One flexible part must both shut a reagent tap and keep liquid away from its steel spring and stem. Heights are from the valve seat.

The seat is a raised ring, 5 mm bore and 7 mm outside, in a chamber 12.7 mm across at the seat, which widens to 14.2 mm at its top. At +16 the chamber steps out to 17.3 mm; a cover comes down to 2 mm above that ledge and can clamp your part there. Inside the cover is a bore of about 13.4 mm.

The stem comes down from a collar at +19.2. It is a 4.4 mm rod with a 6 mm knob, 2.6 mm high, whose end is at +1.7 when shut. It rises 3.2 mm to open and presses down with 7.5 N to shut. The stem also swivels.

Head is 3 kPa. The part is pulled off for washing and autoclaved at 121 °C. We need 20,000 a year.

Silicone seals softly, bears the autoclave and stretches over the stem's knob, so no fastener is wetted.

The floor is 2 mm thick and reaches 0.3 mm past the seat's level, so it is pressed on when shut. The hub is 8.6 mm across and covers the 7 mm seat with room for wander, yet leaves a wide ring for flow in the chamber.

From the hub a sleeve runs up the rod and turns over into a half-round fold, 0.6 mm thick and 2.6 mm in outer radius. It rolls as the stem rises, rather than pulling straight. I estimate about 30% local strain; its life is to be tested.

The rim is 2.5 mm thick and is clamped to 2 mm, a 20% squeeze. The mould parts round the rim's edge. Below the rim it is also split lengthwise into two halves that open sideways, since the 8.6 mm hub can't be drawn up through the steel round the sleeve, which narrows to 5.6 mm. The soft fold lifts over them as they open, and the cup is stripped off its core.

The part in OpenSCAD (millimetres):

```openscad
// Seat cup. A hub whose floor shuts the seat, a sleeve on the stem, a fold that rolls as the stem lifts, and a rim.
// Z = 0 is 25 mm below the valve seat, so take 25 off a Z here to get the brief's height.

$fn = 96;

NOSE_D = 17.3;
LEDGE_Z = 41;
CHAMBER_D = 14.2;
SEAT_Z = 25;
CUP_RIM = 2.5;
CUP_WALL = 0.6;
CUP_ROLL = 2.6;
CUP_HUB = 8.6;
CUP_FLOOR = 2;
SEAT_PRESS = 0.3;
ROD_D = 4.4;
KNOB_D = 6;
KNOB_H = 2.6;
COLLAR_Z = 44.5;
TIP_Z = SEAT_Z - SEAT_PRESS;
KNOB_Z = TIP_Z + CUP_FLOOR;

hub = KNOB_Z + KNOB_H + 1;
rod = ROD_D / 2;
rim = (NOSE_D - CHAMBER_D) / 2;
eps = 0.01;

// Arc of radius r that rounds corner p between its neighbours a and b.
function fillet(a, p, b, r, n = 16) =
    let (
        u = (a - p) / norm(a - p),
        v = (b - p) / norm(b - p),
        half = acos(u * v) / 2,
        centre = p + (u + v) / norm(u + v) * r / sin(half),
        start = p + u * r / tan(half) - centre,
        end = p + v * r / tan(half) - centre
    )
    [for (i = [0:n]) let (d = start + (end - start) * i / n) centre + d * r / norm(d)];

// Half section of the stem's lower end, with a lead-in for the seat cup.
module knob() {
    polygon([
        [0, KNOB_Z],
        [KNOB_D / 2 - 0.5, KNOB_Z],
        [KNOB_D / 2, KNOB_Z + 0.9],
        [KNOB_D / 2, KNOB_Z + KNOB_H - 0.4],
        [rod, KNOB_Z + KNOB_H],
        [rod, COLLAR_Z],
        [0, COLLAR_Z]
    ]);
}

// The fold: the upper half of a ring.
module roll() {
    translate([rod + CUP_ROLL, LEDGE_Z])
        difference() {
            circle(CUP_ROLL);
            circle(CUP_ROLL - CUP_WALL);
            translate([-1.5 * CUP_ROLL, -2 * CUP_ROLL])
                square([3 * CUP_ROLL, 2 * CUP_ROLL]);
        }
}

// The rim, with a fillet where the fold runs into it.
module rim_section(radius = 0.2) {
    inner = NOSE_D / 2 - 0.1 - rim;
    middle = [rod + CUP_ROLL, LEDGE_Z];
    x = inner - radius;
    centre = [x, LEDGE_Z + sqrt(pow(CUP_ROLL + radius, 2) - pow(x - middle[0], 2))];

    translate([inner, LEDGE_Z])
        square([rim, CUP_RIM]);
    difference() {
        polygon([
            centre,
            middle + (centre - middle) * (CUP_ROLL - eps) / (CUP_ROLL + radius),
            [inner + eps, LEDGE_Z + CUP_RIM / 2],
            [inner + eps, centre[1]]
        ]);
        translate(centre)
            circle(radius);
    }
}

// The hub and the sleeve, still solid.
module body() {
    foot = [CUP_HUB / 2, TIP_Z];
    shoulder = [CUP_HUB / 2, hub];
    neck = [rod + 2 * CUP_WALL, hub + 1.5];
    top = [rod + CUP_WALL, LEDGE_Z];

    polygon(concat(
        [[0, TIP_Z]],
        fillet([0, TIP_Z], foot, shoulder, 0.5),
        fillet(foot, shoulder, neck, 1.5),
        fillet(shoulder, neck, top, 1.5),
        [top, [0, LEDGE_Z]]
    ));
}

module cup() {
    rotate_extrude()
        difference() {
            union() {
                roll();
                rim_section();
                body();
            }
            knob();
        }
}

cup();
```
